This housing holds the second motor of a 40 mm counter-rotating fan and ducts its air to a shield plate. From the centre of its inlet end, z along the flow, it meets a vane ring at z 0 with a 21 mm hub, three vanes at −30°, 90° and 210°, and two keys 21 wide and 1.1 high at the top and bottom edges; it seats an 8 mm bearing tube from z 0.3 to 4.5, lets four 1 mm leads out at radius 8 and −30°, clears a 35 mm impeller at z 6 to 25.5, with its blades from z 6.5 to 21.9, turning at 13,000 rpm, passes 2.9 mm screws on a 32 mm square, and ends at z 32 against the plate, whose rim is 39 mm high inside over the last 5 mm. A 10.4 mm wide label lies along the middle of the top, 20 mm above the axis, from z 13.5 back past the inlet end. The next fan's axis is 41.2 mm away, the air reaches 55 °C, and 100,000 a year are needed in flame class V-0.

A small, steady tip gap beside a warm motor calls for a stiff plastic: PBT-GF30 V0, moulded along the axis. The bore starts at 35.6 mm and widens with 0.6° of draft, so the gap at the blades runs from about 0.37 to 0.53 mm.

The motor's floor is 2.5 mm thick, with an 11 mm boss round the bearing tube, to keep the motor from rocking at running speed; that needs a test. Webs follow the ring's three vanes, so they add no new obstacle. The one for the leads is 6.6 mm wide with a slot through the hub beside it.

Outside, the body is 38.9 mm square at a parting line 7.5 mm from the inlet and tapers both ways, which lets its mouth slide into the 39 mm rim. The corners are cored down to 2 mm floors that guide the screws. The last 4 mm open into a square, which spreads the air over the plate.

CAD program (CadQuery, mm):

```python
"""Outlet frame."""

from math import radians, tan
import cadquery as cq

DRAFT = 0.6
FAN = 40
HOLE_PITCH = 32
HOLE_D = 3.5
OUTLET_L = 32
OUTLET_W, OUTLET_R, SEAM, PANEL_W, PANEL_DEPTH = 38.9, 3.3, 7.5, 30, 0.1
KEY_W, KEY_L, NICK_X, NICK_W, NICK_L, NICK_DEPTH = 21, 1.2, 8, 3.6, 1.7, 0.8
BORE = 35.6
OUTLET_WALL = 1.1
PLENUM = 4
LAND_W = 10.6
HUB_D, BASE_T, BOSS_D, BOSS_H, WEB_T, WEB_H = 21, 2.5, 11, 4.5, 1.5, 3
LEAD_ANGLE = 30
LEAD_WEB = 6.6
LEAD_R = 8
GROOVE_W = 4.4
BEARING_D = 8
LABEL_Y = 18.5


def drafted(plan, start, end, draft=DRAFT):
    """Extrudes a sketch along z: full size at start, drafted toward end."""
    solid = cq.Workplane("XY").placeSketch(plan).extrude(abs(end - start), taper=draft)
    if end < start:
        solid = solid.mirror("XY")
    return solid.translate((0, 0, start))


def spider(lead_angle):
    """Hub and three fixed vanes, the wide one for the leads."""
    body = cq.Workplane("XY").circle(HUB_D / 2).extrude(WEB_H)
    for turn, width in ((0, LEAD_WEB), (120, WEB_T), (240, WEB_T)):
        web = cq.Workplane("XY").box(BORE / 2 + 0.4, width, WEB_H, centered=(False, True, False))
        body = body.union(web.rotate((0, 0, 0), (0, 0, 1), lead_angle + turn))
    return body


def lead_slot(lead_angle):
    plan = cq.Sketch().rect(2, GROOVE_W).vertices().fillet(0.3)
    slot = cq.Workplane("XY").placeSketch(plan).extrude(BASE_T)
    return slot.translate((LEAD_R, 0, 0)).rotate((0, 0, 0), (0, 0, 1), lead_angle)


def motor_base(lead_angle):
    """The seat of a motor on its webs. Its thick floor keeps the rocking of the motor above the running speed."""
    floor = cq.Workplane("XY", origin=(0, 0, BASE_T))
    return (
        spider(lead_angle)
        .cut(floor.circle(HUB_D / 2 - 1.2).extrude(WEB_H))
        .union(floor.circle(BOSS_D / 2).extrude(BOSS_H - BASE_T, taper=1))
        .faces(">Z").workplane().hole(BEARING_D + 0.12)
        .cut(lead_slot(lead_angle))
    )


fall = (OUTLET_L - SEAM) * tan(radians(DRAFT))
inside, throat = OUTLET_W - 2 * (OUTLET_WALL + fall), OUTLET_L - PLENUM
outline = cq.Sketch().rect(OUTLET_W, OUTLET_W).vertices().fillet(OUTLET_R)
# slightly sunk, from the seam forward
panel = cq.Sketch().push([(0, OUTLET_W / 2 - PANEL_DEPTH - fall + 1)]).rect(PANEL_W, 2)
land = cq.Sketch().push([(0, FAN / 2 - 1)]).rect(LAND_W, 2)  # under the label
plenum = cq.Sketch().rect(inside + 0.2, inside + 0.2).vertices().fillet(OUTLET_R - OUTLET_WALL)
# cored out
toe = (BORE / 2 + OUTLET_WALL + 0.1) * 2 ** 0.5 - inside / 2
corner = (
    cq.Sketch()
    .polygon([(inside / 2, toe), (inside / 2, inside / 2), (toe, inside / 2), (inside / 2, toe)])
    .vertices(">X and >Y").fillet(OUTLET_R - OUTLET_WALL)
    .reset()
    .vertices("<X or <Y").fillet(0.9)
)

bore = (
    cq.Workplane("XZ")
    .polyline([(0, 0), (BORE / 2, 0), (BORE / 2 + throat * tan(radians(DRAFT)), throat), (0, throat)])
    .close()
    .revolve(360, (0, 0, 0), (0, 1, 0))
)
frame = (
    drafted(outline, SEAM, OUTLET_L)
    .union(drafted(outline, SEAM, 0))
    .cut(drafted(panel, OUTLET_L, SEAM))
    .union(drafted(land, SEAM, OUTLET_L - LABEL_Y))
    .union(drafted(land, SEAM, 0))
    .cut(bore)
    .cut(drafted(plenum, OUTLET_L, throat))
)
core = drafted(corner, throat, 2)
for angle in (0, 90, 180, 270):
    frame = frame.cut(core.rotate((0, 0, 0), (0, 0, 1), angle))
frame = frame.union(motor_base(-LEAD_ANGLE))

# seats for the vane ring's keys
seats = (
    cq.Workplane("XY")
    .rect(KEY_W + 0.2, FAN + 1)
    .extrude(KEY_L)
    .cut(cq.Workplane("XY").circle(BORE / 2 - 0.1).extrude(KEY_L))
)
frame = frame.cut(seats)

nick = (
    cq.Workplane("XZ", origin=(0, OUTLET_W / 2 - NICK_DEPTH, 0))
    .polyline([(-NICK_W / 2, KEY_L), (NICK_W / 2, KEY_L), (0, KEY_L + NICK_L)])
    .close()
    .extrude(-1)
)
for x in (-NICK_X, NICK_X):
    frame = frame.cut(nick.translate((x, 0, 0)))

holes = cq.Workplane("XY").rarray(HOLE_PITCH, HOLE_PITCH, 2, 2).circle(HOLE_D / 2).extrude(PLENUM)
result = frame.cut(holes)
```
